This is the lower half of the mount that joins a drone's motor to its arm. Take the crossing of arm axis and motor axis as datum. The arm is a carbon tube of 16 mm outside and 14 mm inside diameter that ends 25 mm inboard, with a 4.2 mm hole in its underside 40 mm inboard. An upper half meets this one in the plane of the tube's axis, and a cover closes it 4 mm below. Four M3 screws join all three, 26 mm inboard at 15 mm each side and 18 mm outboard at 24 mm each side. Two more, 47 mm inboard and 12 mm each side, end in this part. The motor pulls up with 20 N and twists with 0.39 N m. Leads run from the tube into the space below the motor. Outdoor use; 400 a year.

Half a collar, a frame and screw bosses in one piece would be slow to mill, and 400 a year is too few for a mould. I print it in PA12 powder.

The collar is 21 mm across and starts 58 mm inboard, so it holds 33 mm of tube. Its 16.3 mm bore leaves a film for epoxy. A 4 mm peg enters the hole in the tube's wall and goes no deeper than the wall. It keeps the motor upright while the glue sets, and the bore stays free for the leads.

The frame is open in the middle, with sides about 5 mm thick at the widest part, because they carry the thrust. Nylon creeps under screws, so the four through holes are 5.2 mm, for metal sleeves. The two collar screws end in inserts 5.7 mm long, set from below, and a sleeve reaches down to each of them.

CAD program (CadQuery, mm):

```python
"""Mount lower. Drawn with its split face down."""

import cadquery as cq

INSERT_D = 4
INSERT_L = 5.7
BREAK, LEAD_IN = 0.3, 0.5  # chamfers
TUBE_D, TUBE_BORE = 16, 14
BOX_HALF = ((-31, 19.5), (-20, 20), (12, 29), (23, 29), (23.5, 13), (28, 8))
BOX_CORNER, BOX_WALL = 4, 2
BOX_SCREWS, BOX_STEP, BOX_RIB_W = ((-26, 15), (18, 24)), 0.6, 24
FRAME_ROOM = ((-24, 11.5), (12, 23.5), (30, 23.5))  # inside the two halves, whose sides carry the thrust
MOUNT_SEAM = -4
MOUNT_BORE = TUBE_D + 0.3  # the halves meet all over, and are bonded to the tube with epoxy
LIMITER_HOLE = 5.2
COLLAR_D, COLLAR_FROM, COLLAR_TO = 21, -58, -24
PINCH_AT = (-47, 12)
PINCH_BOSS = 9.5
PINCH_DROP = 7.5
PINCH_FLANGE = 2.5
COLLAR_LUG_AT, COLLAR_LUG_D = (-36.5, 10.8), 5
PEG_X = -40
PEG_D = 4


def both_sides(points):
    """A half outline and its mirror image in the x axis, in order."""
    return [*points, *((x, -y) for x, y in reversed(points))]


def lead_in(d, at, direction, size=LEAD_IN):
    """Chamfer for the mouth of a hole that goes in the given direction."""
    return cq.Solid.makeCone(d / 2 + size, d / 2, size, cq.Vector(*at), cq.Vector(*direction))


def box_outline(inset=0):
    points = both_sides(BOX_HALF)[::-1]
    outline = cq.Sketch().polygon([*points, points[0]]).vertices().fillet(BOX_CORNER).reset()
    if inset:
        outline = outline.wires().offset(-inset, mode="i").reset()
    return outline


def box_room(within=BOX_HALF):
    """Inside the walls, less the four screw bosses."""
    points = both_sides(within)[::-1]
    return (
        box_outline(BOX_WALL + 0.5)
        .polygon([*points, points[0]], mode="i")
        .push(both_sides(BOX_SCREWS))
        .circle(INSERT_D + 0.3, mode="s")
        .reset()
        .push([(COLLAR_TO + 2 - 10, 0)])
        .rect(20, 60, mode="s")
        .reset()
    )


def mount_half(top, inset, boss_h, limiter):
    """A frame with half the collar, from the arm's axis up to top; the collar's sleeves reach so far into it."""
    pinches = both_sides([PINCH_AT])
    collar = (
        cq.Workplane("YZ", origin=(COLLAR_FROM, 0, 0))
        .moveTo(COLLAR_D / 2, 0)
        .threePointArc((0, COLLAR_D / 2), (-COLLAR_D / 2, 0))
        .close()
        .extrude(COLLAR_TO - COLLAR_FROM)
    )
    boss = (
        cq.Workplane(origin=(PINCH_AT[0], 0, 0))
        .slot2D(2 * PINCH_AT[1] + PINCH_BOSS, PINCH_BOSS, 90)
        .extrude(boss_h)
    )
    # flange from box to pinch screws
    flange = cq.Workplane(origin=((PINCH_AT[0] + BOX_HALF[0][0]) / 2, 0, 0)).box(
        BOX_HALF[0][0] - PINCH_AT[0] + 2, 2 * PINCH_AT[1] + 3, PINCH_FLANGE, centered=(True, True, False)
    )
    room = cq.Workplane().placeSketch(box_room(FRAME_ROOM)).extrude(top)
    bore = cq.Workplane("YZ", origin=(COLLAR_FROM, 0, 0)).circle(MOUNT_BORE / 2).extrude(-COLLAR_FROM)
    peg = (
        cq.Workplane(origin=(PEG_X, 0, TUBE_BORE / 2))
        .circle(PEG_D / 2)
        .extrude(BREAK + (MOUNT_BORE - TUBE_BORE) / 2)
        .faces("<Z")
        .chamfer(BREAK)
    )
    half = (
        cq.Workplane()
        .placeSketch(box_outline(inset))
        .extrude(top)
        .union(collar)
        .union(boss)
        .union(flange)
        .cut(room)
        .cut(bore)
        .cut(cq.Workplane(obj=lead_in(MOUNT_BORE, (COLLAR_FROM, 0, 0), (1, 0, 0))))
        .union(peg)
        .cut(cq.Workplane().pushPoints(both_sides(BOX_SCREWS)).circle(LIMITER_HOLE / 2).extrude(top))
        .cut(cq.Workplane().pushPoints(pinches).circle(LIMITER_HOLE / 2).extrude(limiter))
    )
    for x, y in both_sides(BOX_SCREWS) + pinches:
        half = half.cut(cq.Workplane(obj=lead_in(LIMITER_HOLE, (x, y, 0), (0, 0, 1), BREAK)))
    return half


half = mount_half(-MOUNT_SEAM, BOX_STEP, PINCH_DROP, PINCH_DROP - INSERT_L)

# the rib on the nose runs through the step
rib = (
    cq.Workplane()
    .placeSketch(box_outline())
    .extrude(-MOUNT_SEAM)
    .cut(cq.Workplane().placeSketch(box_outline(BOX_WALL)).extrude(-MOUNT_SEAM))
    .intersect(
        cq.Workplane().box(2 * BOX_HALF[-1][0], BOX_RIB_W, -MOUNT_SEAM, centered=(False, True, False))
    )
)
lugs = (
    cq.Workplane(origin=(0, 0, PINCH_FLANGE))
    .pushPoints(both_sides([COLLAR_LUG_AT]))
    .circle(COLLAR_LUG_D / 2)
    .extrude(PINCH_DROP - PINCH_FLANGE)
)
inserts = (
    cq.Workplane(origin=(0, 0, PINCH_DROP))
    .pushPoints(both_sides([PINCH_AT]))
    .circle(INSERT_D / 2)
    .extrude(-INSERT_L)
)

result = half.union(rib).union(lugs).cut(inserts)
```
